Each leg of a motion platform stands on a body that encloses its belt drive and hangs between two hinge stubs. 300 a year, dusty indoor halls.

Datum: screw axis at the top face; "out" is toward the motor.
- Hinge axis: across the body, 31.7 mm below the top. The body swings on it by up to 6° each way. Each stub seats on a flank 62 mm from the screw axis, with a 25 × 10 mm spigot and four M6 screws on a 44 mm circle.
- On top: a 75 mm square bearing block, with a 54 × 3 mm pilot and four M6 screws from below at (±31.5, ±10).
- A motor plate slides on top, held by M6 at (±50, 35 out and 25 in) and M5 at (±45, 180 out).
- Pulleys: 51 mm rims, 3 to 36 mm below the top. The motor's is 117.5 mm out and moves 14 mm in and 2 mm out.
- The belt must come off from below. The base lies 65 mm below the top; it is 12 mm thick, lies on the floor and ends 135 mm out.
- Loads: 4.5 kN per stub, about 6 kN in an emergency stop; 480 N·m sideways from the block.

The body must be a stiff bridge between two hinges and still open downward for the belt. I mill it from a 6061 block. The body is 124 × 242 mm and 38 mm high, with one pocket from below. That leaves a 10 mm top wall and 24 mm side walls.

The hinge axis lies only 6.3 mm above the lower edge, so the stub screws would run out of metal. Two pads, 60 mm long, carry the side walls 16 mm further down. They still clear the base by 11 mm upright and by 8 mm at 6° of swing. The body's outer end hangs past the base. At 6° the body keeps 13 mm over the base's edge, and its outer end comes down to 19 mm above the floor; the cover and its screw heads must fit in that. The stub bores are reamed in line through both walls, and the M6 threads are 14 mm deep.

The top has a 54 mm bore that pilots the bearing block. Beside it is a slot of the same width, 16 mm longer than wide, in which the motor's pulley moves. Both pass the 51 mm rims. Six M4 threads round the lower edge take a cover. The outer end wall is 34 mm thick, enough for the M5 threads above and the cover's threads below.

The part in CadQuery (millimetres):

```python
"""Belt housing. The origin is on the screw axis at the body's lower edge, 38 below the top face; z points up, and -y out to the motor."""

import cadquery as cq

PITCH = {3: 0.5, 4: 0.7, 5: 0.8, 6: 1, 8: 1.25, 10: 1.5}
CLEAR = {4: 4.5, 5: 5.5, 6: 6.6, 8: 9}
LEAD_IN = 0.5  # chamfer of bores and spigots
BASE_T = 12
PILLOW_H = 33.3
HINGE_Z = BASE_T + PILLOW_H
HOUSING_W, HOUSING_OUT, HOUSING_IN, HOUSING_CORNER = 124, 190, 52, 3
HOUSING_Z, HOUSING_H = BASE_T + 27, 38
PAD_L, PAD_H = 60, 16  # pads under the side walls carry the hinge stubs
POCKET_W, POCKET_OUT, POCKET_IN, POCKET_H, POCKET_CORNER = 76, 156, 40, 28, 10
PULLEY_WAY = 54  # openings that the pulleys pass
WALL_X = 50  # screws stand in the middle of the side walls
COVER_SCREWS = [(s * WALL_X, y) for s in (-1, 1) for y in (-175, -70, 44)]
COVER_TAP = 9
PLATE_SCREWS = [(s * WALL_X, y) for s in (-1, 1) for y in (-35, 25)]
PLATE_TAP = 13
END_SCREWS = [(-45, -180), (45, -180)]  # hold the plate's outer end down, and come out for a belt change
END_TAP = 10
SLACK, TAKE_UP = 14, 2  # the plate's travel from the tight belt: in until the belt passes the pulleys' rims, and out
STUB_SEAT = 25
STUB_PCD = 44
STUB_TAP = 14
STUB_SCREWS = [(sx * STUB_PCD / 8**0.5, sy * STUB_PCD / 8**0.5) for sx in (-1, 1) for sy in (-1, 1)]
BELT_PITCH = 5
BELT_TEETH = 77
PULLEY_TEETH = 30
MOTOR_Y = -(BELT_TEETH - PULLEY_TEETH) * BELT_PITCH / 2
BLOCK_SCREWS = [(sx * 31.5, sy * 10) for sx in (-1, 1) for sy in (-1, 1)]


def rounded_block(width, y0, y1, radius, height, z=0):
    return (
        cq.Workplane("XY", origin=(0, (y0 + y1) / 2, z))
        .rect(width, y1 - y0)
        .extrude(height)
        .edges("|Z")
        .fillet(radius)
    )


def drilled(depth, size):
    """How deep the tap drill goes for a thread of that depth."""
    return depth + 3 * PITCH[size]


def tapped_hole(work, size, depth):
    """A blind thread at the current points, with the drill's run-on below it."""
    return work.cboreHole(size - PITCH[size], size, depth, drilled(depth, size))


housing = rounded_block(HOUSING_W, -HOUSING_OUT, HOUSING_IN, HOUSING_CORNER, HOUSING_H)
pads = cq.Workplane("XY", origin=(0, 0, -PAD_H)).box(HOUSING_W, PAD_L, PAD_H, centered=(True, True, False))
pocket = rounded_block(POCKET_W, -POCKET_OUT, POCKET_IN, POCKET_CORNER, PAD_H + POCKET_H, -PAD_H)
# the motor's pulley moves in this opening
motor_way = (
    cq.Workplane("XY", origin=(0, MOTOR_Y + (SLACK - TAKE_UP) / 2, 0))
    .slot2D(SLACK + TAKE_UP + PULLEY_WAY, PULLEY_WAY, 90)
    .extrude(HOUSING_H)
)
housing = housing.union(pads).cut(pocket).cut(motor_way)

for plane, s in (("ZY", -1), ("YZ", 1)):
    side = cq.Workplane(plane, origin=(s * HOUSING_W / 2, 0, HINGE_Z - HOUSING_Z))
    housing = (
        housing.copyWorkplane(side)
        .pushPoints([(0, 0)])
        .cskHole(STUB_SEAT, STUB_SEAT + 2 * LEAD_IN, 90, HOUSING_W / 2)
    )
    housing = tapped_hole(housing.pushPoints(STUB_SCREWS), 6, STUB_TAP)

housing = (
    housing.copyWorkplane(cq.Workplane("XY", origin=(0, 0, HOUSING_H)))
    .pushPoints([(0, 0)])  # pilot of the bearing block
    .cskHole(PULLEY_WAY, PULLEY_WAY + 2 * LEAD_IN, 90)
    .pushPoints(BLOCK_SCREWS)
    .hole(CLEAR[6], HOUSING_H - POCKET_H)
)
housing = tapped_hole(housing.pushPoints(PLATE_SCREWS), 6, PLATE_TAP)
housing = tapped_hole(housing.pushPoints(END_SCREWS), 5, END_TAP)

# seen from below, y is reversed
underside = cq.Workplane(cq.Plane(origin=(0, 0, 0), xDir=(1, 0, 0), normal=(0, 0, -1)))
housing = tapped_hole(
    housing.copyWorkplane(underside).pushPoints([(x, -y) for x, y in COVER_SCREWS]), 4, COVER_TAP
)

result = housing
```
